- One of two arms that carry a radiator in front of an engine.
- Datum: the crankshaft's axis for heights; the rear face of the engine's front foot for lengths.
- Root: joined to the upright side edge of that foot, which is 8 mm thick and runs from 156 below to 22 mm above the axis. A separate doubling plate, 40 × 48 mm, goes outside the root, from 26 below to 22 mm above the axis.
- Front: a shelf rests on the arm, its underside 78 mm below the axis, from 202 to 268 mm ahead. Its lip hangs down from 264 mm on.
- A belt guard is held by an M6 bolt, 78 mm ahead and 54 mm below.
- Load: 490 N down at 238 mm ahead, from a 4 g jolt. The engine shakes it constantly.
- Outdoor dirt, up to about 100 °C.
- 800 a year.

The load acts in one upright plane, so a flat plate on edge is the natural arm: laser-cut S235, 6 mm thick, welded at both ends. No bend is needed, and the same blank serves left and right.

The root is 48 mm deep, as the doubling plate is, and takes the top of the foot's edge. The edge runs on below, but the root need not: at the foot's rear face 490 × 238 / (6 × 48² / 6) = 51 MPa. From there the arm slants down to a level top edge 78 mm below the axis, on which the shelf is welded. It ends 254 mm ahead, 10 mm short of the shelf's lip. The level part is 35 mm deep.

The narrowest place is where the slant leaves the root, 25 mm deep and 196 mm from the load. There 490 × 196 / (6 × 25² / 6) = 154 MPa, about two thirds of yield. Because the engine shakes it, the bends of the outline are rounded, with 45 and 80 mm in the long curve. The 6.6 mm hole for the guard's bolt lies near the middle of the slant's depth, where bending stress is low.

The model, in FreeCAD:

```python
"""Cradle arm. z = 0 is the crankshaft's axis; x = 0 lies 370 mm behind the rear face of the engine's front foot; y = 0 is the middle of the plate's thickness."""

import math

import FreeCAD as App
import Part
from FreeCAD import Vector

FAR = Vector(0, 1, 0)
CLEAR = {3: 3.4, 4: 4.5, 5: 5.5, 6: 6.6, 8: 9, 10: 11, 12: 13.5}
ENGINE_X = 676
FAN = (-24, 206)
FOOT_X = 370
RADIATOR_X = 1284
CORE_HALF_H = 189
TANK_H = 56
TANK_T = 1
TANK_Z = CORE_HALF_H + TANK_T
BOBBIN_H = 30
SADDLE_T = 4
ARM_T = 6
CRADLE_T = 4
ARM_ROOT_L, ARM_ROOT_Z = 40, (-26, 22)
CRADLE_Z = FAN[1] - TANK_Z - TANK_H - SADDLE_T - BOBBIN_H
CAGE_BOLT = (448, -54)


def outline(y, *corners):
    """A polygon in the XZ plane at y; a corner's third number is its radius."""
    points = [Vector(c[0], y, c[1]) for c in corners]
    arcs, ends = [], []
    for i, corner in enumerate(corners):
        point = points[i]
        if len(corner) < 3:
            arcs.append(None)
            ends.append((point, point))
            continue
        radius = corner[2]
        back = (points[i - 1] - point).normalize()
        ahead = (points[(i + 1) % len(points)] - point).normalize()
        half = back.getAngle(ahead) / 2
        reach = radius / math.tan(half)
        start, end = point + back * reach, point + ahead * reach
        middle = point + (back + ahead).normalize() * (radius / math.sin(half) - radius)
        arcs.append(Part.Arc(start, middle, end).toShape())
        ends.append((start, end))

    edges = []
    for i, arc in enumerate(arcs):
        if arc:
            edges.append(arc)
        edges.append(Part.LineSegment(ends[i][1], ends[(i + 1) % len(ends)][0]).toShape())
    return Part.Face(Part.Wire(edges))


(low, high), tip, under = ARM_ROOT_Z, RADIATOR_X - ENGINE_X + 16, CRADLE_Z - CRADLE_T
knee = FOOT_X + ARM_ROOT_L
arm = outline(-ARM_T / 2,
              (FOOT_X, high), (knee, high, 6), (knee, 2, 4), (500, under, 45), (tip, under), (tip, under - 35, 10),
              (486, under - 35, 80), (knee - 6, low, 4), (FOOT_X, low)).extrude(FAR * ARM_T)
bolt_hole = Part.makeCylinder(CLEAR[6] / 2, ARM_T + 2, Vector(CAGE_BOLT[0], -ARM_T / 2 - 1, CAGE_BOLT[1]), FAR)

result = arm.cut(bolt_hole)
Part.show(result)
```
